Four push keys come through a 1.5 mm steel console, and this part keeps splashes and ethanol wipes from running in round them. From the middle of the row the keys' centres are 11.6 and 38 mm to either side; the caps are 18 mm high, the inner two 18.6 and the outer two 24.6 mm wide, with 1.6 mm corners, and the console's openings are 0.5 mm larger all round. Between the console's back and the keys' flanges there are 0.9 mm, standoffs leave 111 mm of length, and a display begins 22.9 mm above the row's centreline; each key moves 0.3 mm against a 2.5 N switch and must return by itself. One is needed for each of 400 consoles a year.

The gap round each cap is 0.5 mm, and the keys move only 0.3 mm. A flat rubber sheet that hugs the caps can follow so small a movement by flexing, if it is thin and its edges are free, so no moulded boot is needed.

The sheet is 0.2 mm silicone, which stands ethanol. A double-sided tape of about 0.15 mm holds it to the console, with silicone adhesive on the sheet's side, since acrylic doesn't hold on silicone. In the 0.9 mm behind the console the two leave 0.55 mm free above the keys' flanges, so they aren't held down.

Its four windows are 0.4 mm smaller than the caps, about 0.2 mm a side, so it touches all round. The tape stops 1.5 mm short of the windows, which leaves 1.3 mm of sheet free round each cap and 2 mm of tape in the narrowest web between them. Along the 82 mm round a wide cap the sheet then takes under 0.1 N to flex by 0.3 mm (at a modulus of 3 MPa), against the switch's 2.5 N. A 0.5 mm sheet glued up to the openings would have only 0.5 mm free and take about 10 N, four times the switch's force, and where it slipped instead, its drag could hold the key in. The sum leaves out the thin sheet's own drag on the caps, so a sample should show that all four keys return before the die is ordered.

The outline is 110 × 27 mm. It leaves webs of 4.7 mm or more round and between the windows, enough to glue down outside the console's openings and to keep their shape when the sheet is die-cut.

The model, in FreeCAD:

```python
"""Key seal. The origin is 16.7 mm above the middle of the keys' row."""

import FreeCAD as App
import Part
from FreeCAD import Vector

KEYS = [Vector(x, -16.7, 0) for x in (-38, -11.6, 11.6, 38)]
WIDE_KEY = 24.6
KEY_W = 18.6
KEY_H = 18
# A silicone sheet behind the console that hugs the four caps. The tape on its upper face
# stops 1.5 short of the windows, so that their edges flex with the keys.
KEY_SEAL, KEY_HUG = (110, 27, 0.2), 0.4


def slab(length, width, t, r):
    box = Part.makeBox(length, width, t, Vector(-length / 2, -width / 2, 0))
    return box.makeFillet(r, [e for e in box.Edges if e.BoundBox.ZLength > t / 2])


def key_windows(play):
    return [
        slab(width + play, KEY_H + play, KEY_SEAL[2], 1.6 + play / 2).translated(point)
        for point, width in zip(KEYS, (WIDE_KEY, KEY_W, KEY_W, WIDE_KEY))
    ]


part = slab(*KEY_SEAL, 2).translated(Vector(0, KEYS[0].y, 0))
part = part.cut(key_windows(-KEY_HUG))

result = part
Part.show(result)
```
